A toothed pulley drives the belt of a fast linear axis that reverses all day.

- Belt: AT20, 75 wide, with teeth 5 high and a root radius of 2.5. One turn must move it 440 mm, without backlash.
- Shaft: seat 45.08 across and 77 long, ending at a 52 mm collar. A key 14 wide stands up to 26 from the axis.
- Guide rims: one on each face, 146 across, 3.5 thick, bore 96, each with four M4 screws on a 112 circle.
- Room: a chamber 87 wide, rims included.
- Torque: 367 N m either way at 680 rpm, up to 75 °C.
- Low inertia matters, as the motor speeds it up in every stroke.
- Yearly need: 300.

At a pitch of 20, a turn of 440 mm means 22 teeth. With half of them in mesh, each carries 5,241 / 11 = 476 N, which 6061 aluminium bears easily at a third of steel's weight.

The pulley is turned to 137.2 across and hobbed on its finished bore, so that the teeth run true to the shaft. The gaps fit the belt's teeth without play, and the crests are rounded by 2.5 to match the belt's roots. Fixed rims would stand in the hob's way, so both faces are plain, with four M4 threads 9 deep for rims that go on afterwards. A width of 77 gives the belt 1 mm a side, and with rims the pulley is 84 wide.

The bore is 45, so it grips the shaft with 0.08 of interference. Warmed by 130 °C it grows 45 x 23e-6 x 130 = 0.13 mm and slides on. A broached keyway, 3.8 deep, clears the key's top by 0.3.

The part in FreeCAD (millimetres):

```python
"""Drive pulley."""

import math
import FreeCAD as App
import Part
from FreeCAD import Vector

PITCH = {4: 0.7, 5: 0.8, 6: 1, 8: 1.25, 10: 1.5, 12: 1.75}
CORE = {4: 3.3, 5: 4.2, 6: 5, 8: 6.8, 10: 8.5, 12: 10.2}
pulley_teeth = 22
tooth_h = 5
tooth_tip = 10
tooth_flank = 25
gap_r = 1
crest_r = 2.5  # the root radius of an AT20 belt's teeth, to ISO 17396; the pulley's crests have the same
pulley_r = 68.6  # over the tips; the cords run on a pitch circle of 140.06
pulley_w, pulley_bore, bore_bevel = 77, 45, 1
rim_screw_r = 56
rim_screws = 4
rim_thread = 9
pulley_key = (14, 5.5, 70)
hub_keyway = 3.8
Z = Vector(0, 0, 1)
BOTH = (-1, 1)


def ring_of(r, count):
    """Places spread evenly on a circle."""
    return [(r * math.cos(2 * math.pi * k / count), r * math.sin(2 * math.pi * k / count)) for k in range(count)]


rim_circle = ring_of(rim_screw_r, rim_screws)


def holes(normal, points, *steps):
    """Cutters for stepped holes, each step a diameter and a depth."""
    return [Part.makeCylinder(d / 2, depth, Vector(*p), normal * -1) for p in points for d, depth in steps]


def countersinks(normal, points, d, mouth):
    """Cutters for 90 degree countersinks on holes of diameter d."""
    return [Part.makeCone(mouth / 2, d / 2, (mouth - d) / 2, Vector(*p), normal * -1) for p in points]


def thread(d, depth):
    """The steps of a blind tapped hole."""
    return (d, depth), (CORE[d], depth + 3 * PITCH[d])


def tooth_gap():
    """The points of the gap on +X, from crest to crest, with the middles of its four arcs."""
    a = math.radians(tooth_flank)
    flank = Vector(math.cos(a), math.sin(a), 0)
    normal = Vector(-math.sin(a), math.cos(a), 0)  # from the gap into the tooth
    corner = Vector(pulley_r - tooth_h, tooth_tip / 2, 0)

    # root radius, between the floor and the flank
    run = gap_r * math.tan((math.pi / 2 - a) / 2)
    root_end = corner - Vector(0, run, 0)
    root_centre = root_end + Vector(gap_r, 0, 0)
    root_mid = root_centre + (normal + Vector(-1, 0, 0)).normalize() * gap_r
    flank_low = corner + flank * run

    # crest radius, between the flank and the tip circle
    start = corner + normal * crest_r
    along = start.dot(flank)
    run = -along + math.sqrt(along**2 - start.dot(start) + (pulley_r - crest_r) ** 2)
    crest_centre = start + flank * run
    outward = crest_centre * (1 / crest_centre.Length)
    flank_high = crest_centre - normal * crest_r
    crest_mid = crest_centre + (outward - normal).normalize() * crest_r
    crest_end = outward * pulley_r

    half = [root_end, root_mid, flank_low, flank_high, crest_mid, crest_end]
    return [Vector(p.x, -p.y, 0) for p in reversed(half)] + half


gap = tooth_gap()
step = 360 / pulley_teeth
edges = []
for k in range(pulley_teeth):
    turn = App.Rotation(Z, k * step)
    p = [turn.multVec(v) for v in gap]
    tip_mid = App.Rotation(Z, (k + 0.5) * step).multVec(Vector(pulley_r, 0, 0))
    tip_end = App.Rotation(Z, (k + 1) % pulley_teeth * step).multVec(gap[0])
    edges += [
        Part.Arc(p[0], p[1], p[2]).toShape(),
        Part.LineSegment(p[2], p[3]).toShape(),
        Part.Arc(p[3], p[4], p[5]).toShape(),
        Part.LineSegment(p[5], p[6]).toShape(),
        Part.Arc(p[6], p[7], p[8]).toShape(),
        Part.LineSegment(p[8], p[9]).toShape(),
        Part.Arc(p[9], p[10], p[11]).toShape(),
        Part.Arc(p[11], tip_mid, tip_end).toShape(),
    ]
teeth = Part.Face(Part.Wire(edges))
teeth.translate(Vector(0, 0, -pulley_w / 2))
pulley = teeth.extrude(Vector(0, 0, pulley_w))
pulley = pulley.cut(Part.makeCylinder(pulley_bore / 2, pulley_w + 2, Vector(0, 0, -pulley_w / 2 - 1)))

for s in BOTH:
    cutters = countersinks(Z * s, [(0, 0, s * pulley_w / 2)], pulley_bore, pulley_bore + 2 * bore_bevel)
    cutters += holes(Z * s, [(x, y, s * pulley_w / 2) for x, y in rim_circle], *thread(4, rim_thread))
    pulley = pulley.cut(cutters)
keyway = Part.makeBox(pulley_bore / 2 + hub_keyway, pulley_key[0], pulley_w, Vector(0, -pulley_key[0] / 2, -pulley_w / 2))
pulley = pulley.cut(keyway)

result = pulley.removeSplitter()
Part.show(result)
```
